- Purpose: two horns at the top of an outdoor fuse cutout. They guide the fuse holder as it swings shut, and anchor a portable loadbreak tool.
- Datum: the middle of the end edge of a steel support plate, 4 mm thick and 30 mm wide. The part is welded along this edge.
- The holder's ferrule, 31 mm in diameter, comes down between the horns and stops with its axis 34 mm above the datum, square to the plate's edge. It should end within 2 mm of each horn.
- The tool hooks on either horn about 56 mm above the datum and pulls with 130 N, away from the plate. It must not slip off over the top.
- Outdoors for decades; 30,000 a year.

Both horns come from one length of 8 mm round S355, bent into a U, so a single weld on the middle stretch holds the pair. The tool's 130 N at 57 mm above the rod's foot gives 7.4 N m, or 147 MPa in the rod, well below its yield of 355.

The horns spread slightly toward the top. They leave 38 mm between them at the upper corners and about 34.5 mm at the ferrule's axis, so the holder is centred as it comes down, with some 1.7 mm a side at the end.

At the top each horn turns outward and back over the plate's side. This widens the mouth for the ferrule, and the tool's hook sits under the turned end, which keeps it from riding off. All bends have a 10 mm radius on the centreline, for one bending tool. The rod is galvanised after welding, so the weld is covered too.

CAD program (build123d, mm):

```python
"""Hook rod. The datum, the middle of the plate's end edge, is at (112, 0, 117) here; z is up, and the plate lies toward +x."""

from build123d import *

SUPPORT_Z = 117
HOOK_D, HOOK_R = 8, 10
HORN = [(108, 18.5, SUPPORT_Z - 1), (99, 23, 173), (122, 37, 171)]  # they close in on the ferrule to under 2 mm a side
HOOK_PATH = [Vector(x, -y, z) for x, y, z in reversed(HORN)] + [Vector(p) for p in HORN]

with BuildPart() as rod:
    with BuildLine():
        FilletPolyline(HOOK_PATH, radius=HOOK_R)
    with BuildSketch(Plane(HOOK_PATH[0], z_dir=HOOK_PATH[1] - HOOK_PATH[0])):
        Circle(HOOK_D / 2)
    sweep()

result = rod.part
```
